- A folding steering tiller turns on two of these, one each side of its hinge.
- Datum: the 25 mm hinge pin, tiller upright. Rearward and up are positive, in mm.
- Above: a flat plate with its underside at 50, from −37 to 37.
- Below: the steering arm's flat top at −60. The tiller must stop on it upright, and again when folded 85° rearward.
- A proximity sensor, 12 mm across, faces the part's side at (−52, 0). It must be covered from 30° to 75° of fold and free outside that.
- A gas spring's 10 mm dowel sits at (30, −33.5).
- Load: 300 N pushed forward at the grip, 700 mm above the pin, shared by two.
- Outdoors; 300 a year.

Pivot, two stops and a sensor target all lie in one plane, so one laser-cut profile in 15 mm S355 does all four jobs and fixes their angles by the cut.

The toe ahead of the pin has a flat at −60 that lands on the arm when the tiller is upright. The push gives 300 × 0.7 = 210 Nm, or 3 to 4 kN on each toe, which the thick plate takes mainly in compression.

The toe's two flanks lie on rays 30° and 75° below the forward direction. As the tiller folds, the first covers the sensor at 30° and the second uncovers it at 75°.

Behind the pin, a heel face 60 mm from the centre is inclined by 5°, so it lies flat on the arm at 85°.

The pin hole is reamed to 25 mm. The dowel hole is reamed 0.04 mm under size for a press fit. The straight top edge is welded to the plate above.

The model, in build123d:

```python
"""Tiller jaw."""

import functools
import math
from build123d import *

PRESS = 0.04
PIN_D = 25
DOWEL_D = 10
DOWEL_TIGHT = DOWEL_D - PRESS
HINGE_H, TILLER_FOLD, DRIVE_ZONE = 60, 85, (30, 75)  # height over the arm; outside the zone's angles the brake is on
JAW_T = 15
JAW_R = 37
CROWN_Z = 50
STRUT_TIP = (30, -33.5)


def piece(make):
    """Builds a piece once, and labels it with its name."""
    @functools.cache
    @functools.wraps(make)
    def made(*name):
        part = make(*name)
        part.label = name[0] if name else make.__name__[5:].replace("_", " ").capitalize()
        return part
    return made


def outline(*corners):
    """A face through the corners (u, v); a third number rounds that corner."""
    spots, ends = [Vector(c[0], c[1]) for c in corners], []
    for k, (corner, b) in enumerate(zip(corners, spots)):
        back, on = (spots[k - 1] - b).normalized(), (spots[(k + 1) % len(spots)] - b).normalized()
        r, half = corner[2] if len(corner) > 2 else 0, math.radians(back.get_angle(on)) / 2
        ends.append([b + back * r / math.tan(half), b + (back + on).normalized() * (r / math.sin(half) - r), b + on * r / math.tan(half)] if r else [b])
    edges = [Edge.make_three_point_arc(*e) for e in ends if len(e) == 3]
    edges += [Edge.make_line(a[-1], b[0]) for a, b in zip(ends, ends[1:] + ends[:1]) if (a[-1] - b[0]).length > 1e-6]
    face = Face(Wire(edges))
    return face if face.normal_at().Z > 0 else -face


def holes(d, spots):
    with Locations(*spots):
        Circle(d / 2, mode=Mode.SUBTRACT)


@piece
def make_tiller_jaw():
    """Its toe stops the tiller upright, and covers the switch through the drive zone; its heel stops the tiller folded."""
    turned = lambda u, v, angle: tuple(Vector(u, v).rotate(Axis.Z, angle))[:2]
    first, last = (180 + angle for angle in DRIVE_ZONE)
    toe = [(*turned(JAW_R + 6, 0, first), 4), (*turned(HINGE_H + 2, 0, first), 3), (-36, -HINGE_H, 3),
           (-HINGE_H / math.tan(math.radians(last)), -HINGE_H, 2), (*turned(JAW_R + 1, 0, last), 4)]
    heel = [turned(HINGE_H, 20, TILLER_FOLD - 90), (*turned(HINGE_H, 55, TILLER_FOLD - 90), 3)]
    with BuildPart() as p:
        with BuildSketch():
            add(outline((-JAW_R, CROWN_Z), *toe, (10, -JAW_R, 4), (15, -55, 3), (53, -45, 52), *heel, (JAW_R + 10, CROWN_Z)))
            holes(PIN_D, [(0, 0)])
            holes(DOWEL_TIGHT, [STRUT_TIP])
        extrude(amount=JAW_T)
    return p.part


result = make_tiller_jaw()
```
